- Job: lock the end of a fixed magnet shaft in its end block, without play, and release it for service without a puller.
- Shaft end: thick-walled steel journal, 11.98 mm in diameter, flush with the block's outer face and 12.5 mm long; a 12.8 mm collar follows.
- Block, measured from its outer face: recess 34.6 mm in diameter, 5.5 mm deep. Behind it a cone at 25° to the axis narrows from 19.9 to 13.5 mm.
- Four M3 threads in the recess floor, on an 18.5 mm square round the shaft, 7.5 mm deep.
- Nothing may stand proud of the outer face.
- Thrust along the shaft: 90 N, both ways, reversing many times a minute.
- Dry indoor air; the cone may be greased.
- Needed: 600 a year.

A cone round a plain journal suggests a collet: pull it in and it closes. The part is turned from 6061-T6, taper and bore in one chucking so that they run true, then drilled and slit.

The flange is 34 × 5 mm, which leaves 0.5 mm of draw in the recess. Four slits, 1.5 mm wide, divide the 7 mm nose into fingers. Their first 4 mm are a straight neck of 16.7 mm, clear of the cone, so they can bend; only the last 3 mm bear.

With 3 kN from the four screws and friction of 0.15, grip is 3000 / tan 33.5° × 0.15 = 0.7 kN, well above 90 N. The slope of 0.47 exceeds the greased friction of cone and bore, about 0.3 together, so the collet frees itself when the screws are undone. Their heads sink 3 mm into the flange, between the slits.

CAD program (CadQuery, mm):

```python
"""Retainer. A flanged collet: its screws draw the slit taper into the end block and close it on the shaft. Origin: the outer face."""

import math
import cadquery as cq

CLEAR = {2: 2.4, 2.5: 2.9, 3: 3.4, 4: 4.5}
LEAD_IN = 0.3
RETAINER_D, RETAINER_T = 34, 5
COLLET_D, COLLET_L, COLLET_ANGLE = 20.4, 7, 25  # greased taper; its slope of 0.47 beats the friction of cone and bore, 0.27, so it lets go
COLLET_NECK = 4  # this much of each finger stands clear of the seat and bends
SLIT_W, SLIT_R = 1.5, 8  # four slits let the taper close
RETAINER_SQUARE, RETAINER_SINK_D, RETAINER_SINK = 18.5, 6, 3
SHAFT_D = 12


def collet_d(depth):
    """The taper's diameter at a depth behind the retainer's flange."""
    return COLLET_D - 2 * depth * math.tan(math.radians(COLLET_ANGLE))


bore, neck, rim, tip = SHAFT_D / 2, collet_d(COLLET_NECK) / 2, RETAINER_D / 2, -RETAINER_T - COLLET_L
retainer = (
    cq.Workplane("XZ")
    .polyline([
        (bore, 0), (bore, tip + LEAD_IN), (bore + LEAD_IN, tip), (collet_d(COLLET_L) / 2, tip), (neck, -RETAINER_T - COLLET_NECK),
        (neck, -RETAINER_T), (rim - LEAD_IN, -RETAINER_T), (rim, LEAD_IN - RETAINER_T), (rim, -LEAD_IN), (rim - LEAD_IN, 0),
    ])
    .close()
    .revolve(360, (0, 0, 0), (0, 1, 0))
)
for turn in (0, 90):
    retainer = retainer.cut(cq.Workplane("XY").slot2D(2 * SLIT_R + SLIT_W, SLIT_W, turn).extrude(tip))

result = (
    retainer.copyWorkplane(cq.Workplane("XY"))
    .rarray(RETAINER_SQUARE, RETAINER_SQUARE, 2, 2)
    .cboreHole(CLEAR[3], RETAINER_SINK_D, RETAINER_SINK)
)
```
